One slide on a gripper's axis must move three jaws, at 0, 120 and 240°, outward by 6 mm as it rises 6 mm, and pull them back as it falls, a million times a year, greased. Heights count from its lower end in the raised position, where a piston holds it in a 14 mm seat, 2.5 mm deep, with an M6 screw that reaches 11 mm in; it pushes each jaw with 405 N and pulls with 364 N along the axis. It is guided by a 14 mm bore from 2.8 to 12 mm, with a seal in the middle, and goes in from above through 10 mm wide slots that meet in a 14.5 mm bore, between a floor at 12.3 mm and a plate at 28 mm. Each case-hardened jaw offers a T-slot at 45°, 10.4 x 2.8 mm behind 2.6 mm lips and a 4.6 mm throat; its back passes 24 mm from the axis at 13 mm height and rises toward the axis. The maker needs 1,500 a year and can't grind inside the slots.

Stem and head are one piece of tempered 42CrMo4, turned from bar, with the arms and tracks milled to size. The stem is ground to 13.94 mm, up to a 1 mm undercut. Nitrocarburising then gives a hard skin against the hardened jaws and leaves the sizes as they are, so nothing has to be ground afterwards.

The three arms are 9.4 mm wide, to pass the 10 mm slots from above. Each has a face at 45° that pushes the jaw out. Two 3 mm grooves behind it leave a T-shaped rib, 2.68 mm thick on a 4.4 mm web, which pulls the lips. Its 0.12 mm play allows for a slot that is only milled.

A 364 N pull puts about 515 N square on the rib, or 258 N on each wing. On the shortest 7 mm of rib that bends the root to about 45 MPa.

The head runs from 18.6 to 27.5 mm. It clears the floor by 0.3 mm when down and the plate by 0.5 mm when up.

The model, in CadQuery:

```python
"""Wedge hook."""

import math
import cadquery as cq

STROKE = 6  # of each jaw
WEDGE_ANGLE = 45  # of the tracks to the axis
LIFT = STROKE / math.tan(math.radians(WEDGE_ANGLE))  # of the piston
JAW_COUNT = 3
JAW_ANGLES = tuple(360 // JAW_COUNT * k for k in range(JAW_COUNT))
EDGE = 0.3  # chamfer of edges and mouths
JAW_PLAY, STEM_PLAY = 0.05, 0.06  # before the hard anodising takes 0.03 of each; jaws are sorted by size to their slots
TAP_DRILL = {2.5: 2.05, 3: 2.5, 4: 3.3, 5: 4.2, 6: 5}
DRILL_POINT = 140
BEVEL = 0.5
SLOT_Z = 28
STEM_BORE = 14
DISH_Z = 4
STEM_SEAT_Z = 5
CENTRE_M = 6
PISTON_Z = DISH_Z + LIFT
JAW_END, JAW_Z = 37.8, SLOT_Z + JAW_PLAY / 2  # the lower edge of the jaw's outer end: from the axis, and above the gripper's mounting face
TRACK_X = -13.8  # from that edge to where the track's back meets the underside of the jaw
TRACK_H = 2.8
THROAT_W, LIP_T = 4.6, 2.6
RIB_PLAY, WEB_PLAY, LIP_PLAY = 0.12, 0.2, 0.4
HOOK_Z = PISTON_Z + STEM_SEAT_Z
HOOK_H, HEAD_Z, HEAD_D = 27.5, 18.6, 29
STEM_D = STEM_BORE - STEM_PLAY
STEM_LEAD_R, STEM_LEAD_L = 0.6, 1.2  # lead-in for its seal
UNDERCUT_D, UNDERCUT_W = 13.2, 1
ARM_W, WEB_W, ARM_FILLET, ARM_STEP = 9.4, THROAT_W - WEB_PLAY, 3.5, 0.3
GROOVE_W, GROOVE_R = LIP_T + LIP_PLAY, 0.3
STEM_THREAD, STEM_DRILL = 12.8, 14.8


def polar(r, angle):
    return r * math.cos(math.radians(angle)), r * math.sin(math.radians(angle))


def track_plane(x, z, angle=0):
    """The cross-section of a wedge track: its origin lies on the track's back, and y points toward the hook."""
    out, up = polar(1, 90 + WEDGE_ANGLE)
    return cq.Plane(origin=(*polar(x, angle), z), xDir=(*polar(1, angle + 90), 0), normal=(*polar(out, angle), up))


def point_length(d):
    return d / 2 / math.tan(math.radians(DRILL_POINT / 2))


def tapped(m, thread, depth, mouth):
    """The cutter for a tapped hole with the drill's point and a 90 degree mouth, from the origin up."""
    d = TAP_DRILL[m]
    return (
        cq.Workplane("XZ")
        .polyline([(0, 0), (m / 2 + mouth, 0), (m / 2, mouth), (m / 2, thread),
                   (d / 2, thread), (d / 2, depth), (0, depth + point_length(d))])
        .close()
        .revolve(360, (0, 0, 0), (0, 1, 0))
    )


stem, head = STEM_D / 2, HEAD_D / 2
hook = (
    cq.Workplane("XZ")
    .polyline([(0, 0), (stem - STEM_LEAD_R, 0), (stem, STEM_LEAD_L), (stem, HEAD_Z - UNDERCUT_W), (UNDERCUT_D / 2, HEAD_Z - UNDERCUT_W),
               (UNDERCUT_D / 2, HEAD_Z), (head - BEVEL, HEAD_Z), (head, HEAD_Z + BEVEL), (head, HOOK_H), (0, HOOK_H)])
    .close()
    .revolve(360, (0, 0, 0), (0, 1, 0))
    .cut(tapped(CENTRE_M, STEM_THREAD, STEM_DRILL, EDGE))
)

# Three arms
corner_x, corner_y = polar(ARM_W / 2 / math.sin(math.pi / JAW_COUNT), 180 / JAW_COUNT)
side_x, side_y = polar(2 * HEAD_D, 360 / JAW_COUNT)
gap = (
    cq.Workplane("XY", origin=(0, 0, HEAD_Z - ARM_STEP))
    .polyline([(corner_x, corner_y), (corner_x + 2 * HEAD_D, corner_y), (corner_x + side_x, corner_y + side_y)])
    .close()
    .extrude(HOOK_H)
    .edges("|Z")
    .edges(cq.selectors.NearestToPointSelector((0, 0, HOOK_H)))
    .fillet(ARM_FILLET)
)
for angle in JAW_ANGLES:
    hook = hook.cut(gap.rotate((0, 0, 0), (0, 0, 1), angle))

# On each arm a slanted face that opens the jaw, and two grooves, which leave the ribs that close it
for angle in JAW_ANGLES:
    track = track_plane(JAW_END + TRACK_X, JAW_Z - HOOK_Z, angle)
    slant = (
        cq.Workplane(track)
        .center(0, RIB_PLAY / 2 - HEAD_D / 2)
        .rect(HEAD_D, HEAD_D)
        .extrude(HEAD_D)
    )
    grooves = (
        cq.Workplane(track)
        .center(0, TRACK_H - RIB_PLAY / 2 + GROOVE_W / 2)
        .rarray(WEB_W + head, 1, 2, 1)
        .rect(head, GROOVE_W)
        .extrude(HEAD_D)
        .edges(cq.selectors.ParallelDirSelector(track.zDir))
        .fillet(GROOVE_R)
    )
    hook = hook.cut(slant).cut(grooves)

result = hook
```
